On deck, a diver or boatman pulls a magnet key from the top of an underwater vehicle to make it dead. The switch under that key needs a support on the flat end of a round housing. From the housing's axis and end face: two M4 threads lie 68 mm up, 9 mm to each side of the centre; the switch's flat base, 24 mm across, must sit 102 mm up with its centre 5 mm ahead of the face. The switch has an M5 stud 12 mm long, pointing down. Directly below, a connector with a hexagon 16 mm across flats is centred 50 mm up and must stay free. Allow for a 100 N push of the hand from above, and for sea water. Six are needed each year.

The switch's centre is only 5 mm ahead of the housing's face, so a plain plate, 10 mm thick, puts the stud's hole in the middle of its top edge. No angle or foot is needed. I rout it from acetal, which takes the thread and doesn't corrode.

The plate is 30 mm wide and 41 mm high. Its top is at 102 mm, and its lower edge at 61 mm stays above the connector's hexagon. Two 4.5 mm holes match the housing's threads.

The M5 thread in the top edge is 14 mm deep for the 12 mm stud, so the switch seats before the stud reaches the end. It stops well above the M4 holes.

A 100 N push acts 5 mm from the housing's face: 0.5 Nm. The plate pivots on its lower edge, 7 mm below the screws, so the two share about 71 N of pull.

CAD program (build123d, mm):

```python
"""Key bracket. The origin is on the housing's axis, in its end face; y is up and z points away from the housing.

UP and AFT are named for the vehicle, not for this part. AXIS_Z and KEY_Z are heights in the vehicle: their difference is the 102 mm from the housing's axis.
"""

from build123d import *

AXIS_Z = 178
KEY_SCREWS = [(9, 68), (-9, 68)]
KEY_Z = 280
KEY_T = 10
PITCH = {3: 0.5, 4: 0.7, 5: 0.8, 6: 1.0, 8: 1.25, 10: 1.5}
CLEAR = {3: 3.4, 4: 4.5, 5: 5.5, 6: 6.6, 8: 9}
UP = (0, 0, 1)
AFT = (0, 1, 0)
UNDER = (Align.CENTER, Align.CENTER, Align.MAX)


def seat(at, out=UP):
    """A place on a face: z points out of it."""
    return Plane(tuple(at), z_dir=tuple(out)).location


def bore(places, d, depth):
    with Locations(*places):
        Cylinder(d / 2, depth, align=UNDER, mode=Mode.SUBTRACT)


def tap(places, d, depth):
    """Blind threads, drilled three pitches deeper."""
    bore(places, d, depth)
    bore(places, round(d - PITCH[d], 1), depth + 3 * PITCH[d])


def edge_seats(xs, y, thickness, out):
    return [seat((x, y, thickness / 2), out) for x in xs]


with BuildPart() as bracket:
    with BuildSketch():
        with Locations((0, KEY_Z - AXIS_Z)):
            RectangleRounded(30, 41, 2, align=(Align.CENTER, Align.MAX))
        with Locations(*KEY_SCREWS):
            Circle(CLEAR[4] / 2, mode=Mode.SUBTRACT)
    extrude(amount=KEY_T)
    tap(edge_seats((0,), KEY_Z - AXIS_Z, KEY_T, AFT), 5, 14)

result = bracket.part
```
